The calf rest of a massage chair is built on an upright steel plate, with a steel cheek at each side and two upright blades that back the side cushions. Along the plate's lower edge we need a cross member that ties them together. One per chair, 2,000 a year.

From the plate's front face and lower edge:
- The cheeks' inner faces are 423.5 mm apart, and the member fills the space between them.
- The blades stand on top of it, 25.4 mm above the lower edge, 185.5 mm each side of the middle.
- Its front may come 55 mm forward, and carries a flat air cell for each ankle, 130 mm wide and 44 mm high, centred 106 mm each side of the middle, with its lower edge level with the plate's.

When the calf cells fill, each blade is pushed sideways with 460 N, 129 mm above the member's top.

The worst load is bending. Each blade brings 460 × 0.129 = 59 N·m into the member if the plate gives no help. A flat bar of the same weight, 50.8 × 5.3 mm, would see about 250 MPa, so a closed section is right.

Stock rectangular tube fits the place: 25.4 mm high to meet the blades, 50.8 mm deep within the 55 allowed, with a 1.9 mm wall. Its section modulus in that direction is 2,280 mm³, so the stress is 59,000/2,280 = 26 MPa. S235 is ample, and the thin wall keeps the moving leg rest light.

The tube lies with its narrow side against the plate. That puts the long side under the blades, for a 50 mm weld along each. The front face alone would back only the lower 25.4 mm of each ankle cell, and leave the upper 18.6 mm nothing firm to push from. So a strip of 2.3 mm steel, 130 × 44 mm, stands behind each cell, welded to the front face and flush with the tube's underside. The front comes 53.1 mm forward, within the 55, and the two strips add 0.2 kg. They bend with the tube: tube and strip together have a second moment of area of 51,400 mm⁴, and the strip's upper edge lies 28.8 mm above their common axis, so it sees 59,000 × 28.8/51,400 = 33 MPa. That is more than the bare tube's 26, but still little for S235.

The tube is sawn square to 423.5 mm, with no holes, given its two strips, then welded to plate and cheeks and powder coated with them.

CAD program (CadQuery, mm):

```python
"""Calf tube with the strips that back the ankle cells, about the tube's own middle: x forward, y across the chair, z up.

The plate's front face is at x = -25.4, and its lower edge at z = -12.7.
"""

import cadquery as cq

HEAVY = 4.76
SIDE_PLATE_AT = 218
BUSH_GAP = 1.5
EAR_AT = SIDE_PLATE_AT - BUSH_GAP - HEAVY
TIE = 25.4
TUBE_WALL = 1.9
SLEEPER_WIDE = 50.8
SHEET = 2.28
FOOT_WELL_AT, SMALL_CELL = 106, (130, 44)  # from the middle of the chair to that of an ankle cell; the cell's width and height
wide = SLEEPER_WIDE
high = TIE
length = 2 * EAR_AT
wall = TUBE_WALL

bore = cq.Workplane("XY").box(wide - 2 * wall, length, high - 2 * wall).edges("|Y").fillet(1.1)
tube = cq.Workplane("XY").box(wide, length, high).edges("|Y").fillet(wall + 1.1).cut(bore)

# a strip behind each ankle cell, which is higher than the tube
strips = (
    cq.Workplane("XY", origin=(wide / 2, 0, -high / 2))
    .pushPoints([(0, -FOOT_WELL_AT), (0, FOOT_WELL_AT)])
    .box(SHEET, *SMALL_CELL, centered=(False, True, False))
)

result = tube.union(strips)
```
